Wanted: the panel that closes one end of a truck's control box and holds that edge of its door. Measure x rearward from the box's front, z up from its underside.

- The box is 350 mm high, with a 3 mm floor, front and top to which the panel is welded. The front corners are rounded to 7 mm.
- The door lies on the plane x = 187. Its M5 screws stand 19 mm in from the panel's outer face, at z = 35, 175 and 315, with a hanging stud at z = 280. The door comes off often.
- Speaker at (92, 107): 89 mm body, 122 mm rim, four M3 screws on a 110 mm circle.
- Signal lamp for a 22 mm hole at (78, 312), its head 36 mm across.
- About 80 W of heat has to leave the box, partly through here.
- Dry halls. One per truck, 300 a year.

The door needs a face to screw to, so the panel's rear edge is bent inward into a 32 mm flange on the door's plane. It is 6 mm short at top and bottom to clear the box's floor and roof.

Threads cut in 3 mm sheet would wear out under a door that comes off often. The flange gets 6.4 mm holes for pressed-in M5 nuts and for the hanging stud. The speaker's M3 screws are rarely undone, and are tapped straight into the sheet round a 90 mm opening.

Six slots, 60 x 6 mm, lie between speaker and lamp and give about 2,100 mm² for warm air. Whether that is enough has to be tested; the 44 mm left above the speaker's rim would take three more.

S235 sheet, laser cut and bent once, welds to the box and takes paint.

The model, in build123d:

```python
"""Near box end, in the truck's coordinates: the box's front is x = 420, its underside z = 1240, the panel's outer face y = -415."""

import math
from functools import cache
from build123d import *

T3 = 3.04
T6 = 6.35
T8 = 7.94
BEND_R = {T3: 4, T6: 10, T8: 18}
CLINCH_HOLE = 6.4  # self-clinching nuts M5
BOX_FRONT, BOX_REAR, BOX_Y, BOX_LOW, BOX_TOP = 420, 610, 415, 1240, 1590
DOOR_X = BOX_REAR - T3
BOX_MID = (BOX_LOW + BOX_TOP) / 2
DOOR_SCREWS = [(y, BOX_MID + z) for y in (-396, 396) for z in (-140, 0, 140)]
DOOR_STUDS = [(y, BOX_MID + 105) for y in (-396, 396)]
BUTTON_HOLE = 22.5
SPEAKER_AT, SPEAKER_D, VENT_AT, LAMP_AT = (512, 1347), 100, (498, 1485), (498, 1552)


def polar(r, degrees):
    return r * math.cos(math.radians(degrees)), r * math.sin(math.radians(degrees))


def ring_of(pcd, count, start=0.0):
    return [polar(pcd / 2, start + 360 * k / count) for k in range(count)]


def outline(*corners, on=Plane.XY):
    """A closed sketch through corners (u, v) or (u, v, radius)."""
    with BuildSketch() as sketch:
        Polygon(*[c[:2] for c in corners], align=None)
        for u, v, r in (c for c in corners if len(c) == 3 and c[2]):
            fillet(sketch.vertices().sort_by_distance((u, v, 0))[0], r)
    face = sketch.face()
    return on * (face if face.normal_at().Z > 0 else -face)


def shifted(path, by):
    """An open path moved to its left; the radii at its corners follow."""
    ways = [(Vector(b[:2]) - Vector(a[:2])).normalized() for a, b in zip(path, path[1:])]
    moved = []
    for corner, a, b in zip(path, [ways[0], *ways], [*ways, ways[-1]]):
        p = Vector(corner[:2]) + Vector(-a.Y - b.Y, a.X + b.X) * (by / (1 + a.dot(b)))
        moved.append((p.X, p.Y, *[r - by * math.copysign(1, a.cross(b).Z) for r in corner[2:]]))
    return moved


def bent(t, *path, on=Plane.XY):
    """The section of a bent plate: path is one face, the metal lies to its left. A corner without a radius takes the gauge's."""
    path = list(path)
    for k in range(1, len(path) - 1):
        if len(path[k]) == 2:
            a, b, c = (Vector(p[:2]) for p in path[k - 1:k + 2])
            path[k] = (*path[k], BEND_R[t] + t * ((b - a).cross(c - b).Z > 0))
    return outline(*path, *reversed(shifted(path, t)), on=on)


def across(x):
    """A plate drawn in (y, z), from x rearward."""
    return Location(Plane.YZ.offset(x))


def along(y):
    """A plate drawn in (x, z), from y toward the near side."""
    return Location(Plane.XZ.offset(-y))


def box_end():
    """The far end of the box, with the flange that takes the door."""
    edge, r = DOOR_X - 11, BEND_R[T3] + T3
    with BuildPart() as end:
        extrude(outline((BOX_FRONT, BOX_LOW, r), (edge, BOX_LOW), (edge, BOX_TOP), (BOX_FRONT, BOX_TOP, r), on=Plane.XZ.offset(-BOX_Y)), T3)
        extrude(bent(T3, (DOOR_X, BOX_Y - 32), (DOOR_X, BOX_Y), (edge - 5, BOX_Y), on=Plane.XY.offset(BOX_LOW + 6)), BOX_TOP - BOX_LOW - 12)
        with Locations(*[across(DOOR_X) * Pos(*p) for p in DOOR_SCREWS + DOOR_STUDS if p[0] > 0]):
            Hole(CLINCH_HOLE / 2, 5)
        with BuildSketch(Plane.XZ.offset(-BOX_Y)):
            with Locations(VENT_AT):
                with GridLocations(0, 12, 1, 6):
                    SlotOverall(60, 6)
        extrude(amount=T3, mode=Mode.SUBTRACT)
        with Locations(along(BOX_Y) * Pos(*LAMP_AT)):
            Hole(BUTTON_HOLE / 2, 5)
    return end.part


SPEAKER_SCREWS = [(SPEAKER_AT[0] + x, SPEAKER_AT[1] + z) for x, z in ring_of(SPEAKER_D + 10, 4, 45)]


@cache
def make_near_box_end():
    with BuildPart() as end:
        add(box_end().mirror(Plane.XZ))
        with Locations(along(-BOX_Y) * Pos(*SPEAKER_AT)):
            Hole(SPEAKER_D / 2 - 5, 5)
        with Locations(*[along(-BOX_Y) * Pos(*p) for p in SPEAKER_SCREWS]):
            Hole(3 / 2, 5)
    return end.part


result = make_near_box_end()
```
